- Closes a servo's gearbox and carries the servo in its frame. Datum: joint with the sleeve, middle of the case; x toward the output.
- Sleeve: 40.2 × 20 mm. Four 2 mm thread-forming screws (pitch 0.6 mm) at (±18, ±8) reach 5.4 mm up.
- Gear deck's rim: 38.2 × 18 mm, corners cut by 5.1, 0.8 mm high. Round it, in a recess of the sleeve, lies a 0.6 mm sealing cord that the cover's underside presses.
- Frame: plane at 3.7 mm, opening 41 × 21, M4 screws on 48 × 10.
- Output at x 10.1: wheel 17.6 mm across, up to 5.8 mm; bearing 13 × 3.5 from 9.2 mm; above it an O-ring of 0.8 mm cord on the 6 mm shaft.
- 2 mm pins: x −0.9, top 12.5, in a grooved bronze bush 4 × 2 from 8.9 mm; x −9.9, top 12.2.
- Two M1.6 × 18 screws at (3.6, ±8), threaded 4 mm below the joint, with a sealing coat under the head.
- Label on the roof, 11.6 × 14.2 mm.
- Stall: 2.45 N·m and 98 N sideways; 310 N on the bearing.
- Dust, splashes; 30,000 a year.

Bearing, pins and frame screws all meet in this cover, so one moulding fixes their places. Glass-filled polyamide is stiff enough for that, and 30,000 a year pays for the mould.

- The frame's opening and the output wheel leave little between them. Walls are 0.95 mm, down to 0.85 mm at the ends below the tabs, and the wheel clears them by 0.19 mm.
- The bearing's boss is 15.4 mm across, a 1.2 mm wall round the 13 mm ring. At 310 N the seat sees about 310 / (13 × 3.2) = 7.5 N/mm². Its shoulder touches only the outer ring, and the O-ring's gland lies above.
- Ribs 1 mm thick tie the bosses to the walls.
- The cover is moulded round the bronze bush, whose groove keys it.
- Tabs are 2.5 mm thick and span 55 mm, with a gusset between each pair of holes.
- The roof is notched so that the two top screws bear on a flat ledge at 11.2 mm.
- Above the tabs, the outer walls lean 0.6° for release.

The part in CadQuery (millimetres):

```python
"""Top cover. The joint with the sleeve lies at z = 28, so heights here are 28 mm more than those measured from the joint."""

import math
import cadquery as cq

CASE_L, CASE_W, CASE_R = 40.2, 20, 1.3
COVER_Z = 28
LEDGE_Z, ROOF_Z, BOSS_Z, SPLINE_Z = 39.2, 41.9, 42.7, 47.2
DRAFT = 1
SLIP = 0.05  # play of a locating fit
LEAD_IN, INSIDE_R = 0.3, 0.4
FIRST_WHEEL_FACE, FIRST_PINION_FACE = 1.1, 1.9
SLOW_MODULE = 0.4  # of the second pinion and all gears after it
SECOND_PINION_TEETH = 10
THIRD_WHEEL_TEETH, THIRD_WHEEL_FACE = 35, 2.4
THIRD_PINION_TEETH, THIRD_PINION_FACE = 12, 4.8
OUTPUT_WHEEL_TEETH = 43
GEAR_GAP = 0.5
END_FLOAT = 0.2
COLLAR_L = GEAR_GAP
UPPER_BORE, UPPER_OUTSIDE, UPPER_WIDTH = 6, 13, 3.5  # upper bearing
RING_SHARE = 0.3
RING_RELIEF = 0.2
OUT_X = CASE_L / 2 - 10
MID_X = OUT_X - SLOW_MODULE * (THIRD_PINION_TEETH + OUTPUT_WHEEL_TEETH) / 2
REAR_X = MID_X - SLOW_MODULE * (SECOND_PINION_TEETH + THIRD_WHEEL_TEETH) / 2  # rear pin, with the motor under it
DECK_Z = 24
BUSH_L = 2
FIRST_Z = DECK_Z + BUSH_L
THIRD_Z = FIRST_Z + FIRST_WHEEL_FACE + FIRST_PINION_FACE + COLLAR_L
THIRD_WHEEL_Z = THIRD_Z + THIRD_PINION_FACE
UPPER_Z = THIRD_WHEEL_Z + THIRD_WHEEL_FACE + GEAR_GAP  # underside of the upper bearing, and of the cover's bosses
PIN_D = 2
MID_PIN_L = 16.5
REAR_PIN_L = 11.5
BUSH_D, BUSH_GROOVE_D, BUSH_GROOVE_W, BUSH_BOSS_D = 4, 3.5, 0.6, 6.2
UPPER_BUSH = (MID_X, 0, UPPER_Z - GEAR_GAP + END_FLOAT + BUSH_L)
REAR_PIN_Z = 28.7
CASE_SCREW_D = 2
CASE_SCREW_X = 18
CASE_SCREW_Y = 8
CASE_SCREW_PILOT, CASE_PILOT_DEPTH = 1.7, 9.5
TOP_SCREW_X, TOP_SCREW_Y, TOP_SCREW_HOLE = 3.6, 8, 1.7
CORNERS = [(sx * CASE_SCREW_X, sy * CASE_SCREW_Y) for sx in (-1, 1) for sy in (-1, 1)]
TOP_SCREWS = [(TOP_SCREW_X, side * TOP_SCREW_Y) for side in (-1, 1)]
SHAFT_GLAND_D = 7.35
SHAFT_GLAND_H = 1.2
COVER_DRAFT, EDGE_R, BLEND_R = 0.6, 0.25, 0.3
COVER_WALL, ROOF_WALL, CEILING_Z = 0.95, 1.2, 38.2
TAB_Z, TAB_T, TAB_SPAN, TAB_W, TAB_R = 31.7, 2.5, 55, 18.2, 0.6
MOUNT_X, MOUNT_Y, MOUNT_D = 48, 10, 4.3  # standard servo mount: four holes on 48 x 10
GUSSET_L, GUSSET_H, GUSSET_T, GUSSET_R = 4.3, 2, 1, 0.4
HEEL_L, HEEL_W, HEEL_STEP = 1.4, 2.6, 0.1  # the stepped corners under the tabs
ROOF_FOOT = (-18.6, 18.9, 18, 2.8, 1.2)  # from x, to x, width, corner radii at the motor end and the lead end
ROOF_TOP = (-16.6, 18.1, 16.5, 2.2, 0.9)
CROWN_X, CROWN_R = 0, 170  # the roof curves down from here toward the motor end
BOSS_FOOT_D, BOSS_TOP_D, SHAFT_HOLE = 11, 9.6, 6.2
NOTCH_D, NOTCH_R = 3.8, 0.4
LABEL_X, LABEL_L, LABEL_W, LABEL_T, LABEL_PLAY = -10.2, 11.6, 14.2, 0.15, 0.15
LABEL_CORNERS = (1.8, 1)  # radii at the motor end and toward the output
ATTIC = (-16.2, 8, 14.8, 2, 2)  # the room under the roof
BEARING_BOSS_D, PIN_BOSS_D, SCREW_PAD_D, ROOF_RIB = 15.4, 4.4, 5.6, 1
RIM_CORNER = 5.1
RIM_R = 2.5


def ring_land(bore, outside):
    """How deep each of a bearing's rings is."""
    return RING_SHARE * (outside - bore) / 2


def level(z):
    return cq.Workplane("XY", origin=(0, 0, z))


def rounded(length, width, radius):
    return cq.Sketch().rect(length, width).vertices().fillet(radius)


def case_outline(z):
    return level(z).placeSketch(rounded(CASE_L, CASE_W, CASE_R))


def rim_outline(z, grow=0):
    """The outside of the deck's rim, which passes inside the case screws."""
    x, y = CASE_L / 2 - COVER_WALL - SLIP, CASE_W / 2 - COVER_WALL - SLIP
    c = RIM_CORNER
    return (
        level(z)
        .polyline([(x, c - y), (x, y - c), (x - c, y), (c - x, y), (-x, y - c), (-x, c - y), (c - x, -y), (x - c, -y)])
        .close()
        .offset2D(-RIM_R)
        .offset2D(RIM_R + grow)
    )


def roof_outline(z, sizes):
    x0, x1, width, motor_r, lead_r = sizes
    y = width / 2
    return (
        level(z)
        .moveTo(x0 + motor_r, -y)
        .lineTo(x1 - lead_r, -y)
        .tangentArcPoint((lead_r, lead_r))
        .lineTo(x1, y - lead_r)
        .tangentArcPoint((-lead_r, lead_r))
        .lineTo(x0 + motor_r, y)
        .tangentArcPoint((-motor_r, -motor_r))
        .lineTo(x0, motor_r - y)
        .tangentArcPoint((motor_r, -motor_r))
        .close()
    )


def label_outline(grow=0):
    reach = LABEL_L / 2 + grow
    return roof_outline(LEDGE_Z, (LABEL_X - reach, LABEL_X + reach, LABEL_W + 2 * grow, *(radius + grow for radius in LABEL_CORNERS)))


def above_roof(depth=0):
    """All that lies above the roof's line, lowered by depth."""
    reach, radius = TAB_SPAN / 2, CROWN_R - depth
    fall = radius - math.sqrt(radius**2 - reach**2)
    top, tail = (CROWN_X, ROOF_Z - depth), (CROWN_X - reach, ROOF_Z - depth - fall)
    return (
        cq.Workplane("XZ")
        .moveTo(reach, top[1])
        .lineTo(*top)
        .tangentArcPoint(tail, relative=False)
        .lineTo(tail[0], SPLINE_Z)
        .lineTo(reach, SPLINE_Z)
        .close()
        .extrude(CASE_W, both=True)
    )


def bush_blank():
    """The plastic keys into its groove; the end at z = 0 is buried, the other is a thrust face."""
    groove = level((BUSH_L - BUSH_GROOVE_W) / 2).circle(BUSH_D).circle(BUSH_GROOVE_D / 2).extrude(BUSH_GROOVE_W)
    return level(0).circle(BUSH_D / 2).extrude(BUSH_L).cut(groove)


def is_notch_mouth(edge):
    """The upright edges where the screw notches break through the roof's sides."""
    c = edge.Center()
    return edge.BoundingBox().zlen > 1 and abs(c.x - TOP_SCREW_X) < NOTCH_D and abs(c.y) > TOP_SCREW_Y + 0.1


def is_roof_rim(edge):
    """The edges round the top of the roof, without the line across its crown."""
    c = edge.Center()
    return edge.BoundingBox().zmin > LEDGE_Z + 1 and abs(c.x - CROWN_X) + abs(c.y) > 1


def is_tab_root(edge):
    """Where the top and sides of the tabs meet the case."""
    c = edge.Center()
    return abs(abs(c.x) - CASE_L / 2) < 0.5 and abs(c.y) < TAB_W / 2 + 0.1 and TAB_Z + SLIP < c.z < TAB_Z + TAB_T + SLIP


def is_gusset_root(edge):
    """Where the gussets meet the tabs and the case; their own edges slope."""
    c, box = edge.Center(), edge.BoundingBox()
    near = abs(c.x) < CASE_L / 2 + GUSSET_L + SLIP and abs(c.y) < GUSSET_T
    return near and TAB_Z + TAB_T - SLIP < c.z < TAB_Z + TAB_T + GUSSET_H + SLIP and min(box.xlen, box.zlen) < 1


past_roof = [top + (top - foot) * ROOF_WALL / (ROOF_Z - LEDGE_Z) for foot, top in zip(ROOF_FOOT, ROOF_TOP)]
notches = (
    level(LEDGE_Z)
    .pushPoints([(x, y + math.copysign(NOTCH_D / 2, y)) for x, y in TOP_SCREWS])
    .slot2D(2 * NOTCH_D, NOTCH_D, 90)
    .extrude(SPLINE_Z - LEDGE_Z, taper=-2 * DRAFT)
)
roof = (
    cq.Workplane(obj=cq.Solid.makeLoft([roof_outline(LEDGE_Z, ROOF_FOOT).val(), roof_outline(ROOF_Z + ROOF_WALL, past_roof).val()], True))
    .cut(notches)
    .edges()
    .filter(is_notch_mouth)
    .fillet(NOTCH_R)
    .cut(above_roof())
    .edges()
    .filter(is_roof_rim)
    .fillet(EDGE_R)
)

label_recess = label_outline(LABEL_PLAY).extrude(BOSS_Z - LEDGE_Z).intersect(above_roof(LABEL_T))

tabs = (
    level(TAB_Z)
    .placeSketch(rounded(TAB_SPAN, TAB_W, TAB_R))
    .extrude(TAB_T, taper=2 * DRAFT)
    .faces(">Z")
    .edges()
    .fillet(EDGE_R)
    .cut(level(TAB_Z).rarray(MOUNT_X, MOUNT_Y, 2, 2).circle(MOUNT_D / 2).extrude(TAB_T, taper=-DRAFT))
)

wall_x, foot_z = CASE_L / 2 - EDGE_R, TAB_Z + TAB_T - GUSSET_R
gussets = (
    cq.Workplane("XZ")
    .polyline([(wall_x, foot_z), (wall_x + GUSSET_L * (1 + GUSSET_R / GUSSET_H), foot_z), (wall_x, TAB_Z + TAB_T + GUSSET_H)])
    .close()
    .extrude(GUSSET_T / 2, both=True)
    .edges("not(|X or |Y or |Z)")
    .fillet(GUSSET_R)
    .mirror("YZ", union=True)
)

# Under the tabs the ends lean the other way, and the corners stand a little proud.
heels = (
    case_outline(COVER_Z)
    .extrude(TAB_Z - COVER_Z, taper=-DRAFT)
    .cut(level(COVER_Z).box(CASE_L - 2 * HEEL_L, 2 * CASE_W, TAB_Z - COVER_Z, centered=(True, True, False)))
)
end_relief_x = CASE_L / 2 + 1 - HEEL_STEP
end_reliefs = (
    level(COVER_Z)
    .pushPoints([(-end_relief_x, 0), (end_relief_x, 0)])
    .rect(2, CASE_W - 2 * HEEL_W)
    .extrude(TAB_Z - COVER_Z, taper=COVER_DRAFT)
)

# The gear room, and the bosses and ribs that hang from its roof
boss_h = ROOF_Z - UPPER_Z
bosses = (
    level(UPPER_Z)
    .pushPoints([(OUT_X, 0)])
    .circle(BEARING_BOSS_D / 2)
    .extrude(boss_h)
    .pushPoints([((MID_X + OUT_X) / 2, 0)])
    .slot2D(OUT_X - MID_X + BUSH_BOSS_D, BUSH_BOSS_D)
    .extrude(boss_h)
    .pushPoints([(REAR_X, 0)])
    .circle(PIN_BOSS_D / 2)
    .extrude(boss_h)
    .pushPoints([(TOP_SCREW_X, 0)])
    .slot2D(2 * TOP_SCREW_Y + SCREW_PAD_D, SCREW_PAD_D, 90)
    .extrude(boss_h)
    .pushPoints([(MID_X - ROOF_RIB, 0), (REAR_X, 0)])
    .rect(ROOF_RIB, CASE_W)
    .extrude(boss_h)
    .pushPoints([(0, 0)])
    .rect(CASE_L, ROOF_RIB)
    .extrude(boss_h)
)
room = (
    rim_outline(COVER_Z, SLIP)
    .extrude(CEILING_Z - COVER_Z, taper=COVER_DRAFT)
    .faces(">Z")
    .edges()
    .fillet(INSIDE_R)
    .union(roof_outline(CEILING_Z, ATTIC).extrude(ROOF_Z - CEILING_Z))
    .cut(above_roof(ROOF_WALL))
    .cut(bosses)
)

ledge_x, ledge_y = CASE_L / 2 - 0.8, CASE_W / 2 - 0.8  # between the roof's foot and the rounded edge of the ledge
cover = (
    case_outline(COVER_Z)
    .extrude(LEDGE_Z - COVER_Z, taper=COVER_DRAFT)
    .faces(">Z")
    .edges()
    .fillet(EDGE_R)
    .union(tabs)
    .edges()
    .filter(is_tab_root)
    .fillet(BLEND_R)
    .union(gussets)
    .edges()
    .filter(is_gusset_root)
    .fillet(BLEND_R / 2)
    .union(heels)
    .cut(end_reliefs)
    .union(roof)
    .edges(cq.selectors.BoxSelector((-ledge_x, -ledge_y, LEDGE_Z - SLIP), (ledge_x, ledge_y, LEDGE_Z + SLIP), boundingbox=True))
    .fillet(BLEND_R)
    .union(cq.Workplane(obj=cq.Solid.makeCone(BOSS_FOOT_D / 2, BOSS_TOP_D / 2, BOSS_Z - ROOF_Z, cq.Vector(OUT_X, 0, ROOF_Z))))
    .edges(cq.selectors.BoxSelector((OUT_X - 1, -1, ROOF_Z - SLIP), (OUT_X + 1, 1, BOSS_Z + SLIP)))
    .fillet(2 * EDGE_R)
    .cut(label_recess)
    .cut(room)
)

# Seat of the upper bearing, whose shoulder touches the outer ring only, and the shaft seal's gland
seat_r, seat_top = UPPER_OUTSIDE / 2, UPPER_Z + UPPER_WIDTH + END_FLOAT
gland_r, gland_top = SHAFT_GLAND_D / 2, UPPER_Z + UPPER_WIDTH + SHAFT_GLAND_H
seat = (
    cq.Workplane("XZ", origin=(OUT_X, 0, 0))
    .polyline([
        (0, UPPER_Z), (seat_r + LEAD_IN, UPPER_Z), (seat_r, UPPER_Z + LEAD_IN), (seat_r, seat_top),
        (seat_r - ring_land(UPPER_BORE, UPPER_OUTSIDE), seat_top), (gland_r + RING_RELIEF, seat_top + RING_RELIEF / 2),
        (gland_r, seat_top + RING_RELIEF), (gland_r, gland_top), (SHAFT_HOLE / 2, gland_top), (SHAFT_HOLE / 2, BOSS_Z), (0, BOSS_Z)])
    .close()
    .revolve(360, (0, 0, 0), (0, 1, 0))
)
cover = cover.cut(seat).cut(bush_blank().rotate((0, 0, 0), (1, 0, 0), 180).translate(UPPER_BUSH))
for x, pin_top in ((MID_X, DECK_Z + MID_PIN_L), (REAR_X, REAR_PIN_Z + REAR_PIN_L)):
    cover = cover.cut(level(UPPER_Z).pushPoints([(x, 0)]).circle(PIN_D / 2).extrude(pin_top + END_FLOAT - UPPER_Z))
cover = (
    cover
    .cut(cq.Workplane(obj=cq.Solid.makeCone(PIN_D / 2 + LEAD_IN, PIN_D / 2, LEAD_IN, cq.Vector(REAR_X, 0, UPPER_Z))))
    .cut(level(UPPER_Z).pushPoints(TOP_SCREWS).circle(TOP_SCREW_HOLE / 2).extrude(LEDGE_Z - UPPER_Z))
    .cut(level(COVER_Z).pushPoints(CORNERS).circle(CASE_SCREW_PILOT / 2).extrude(CASE_PILOT_DEPTH, taper=COVER_DRAFT))
)
for x, y in CORNERS:
    cover = cover.cut(cq.Workplane(obj=cq.Solid.makeCone(CASE_SCREW_D / 2, CASE_SCREW_PILOT / 2, LEAD_IN, cq.Vector(x, y, COVER_Z))))

result = cover
```
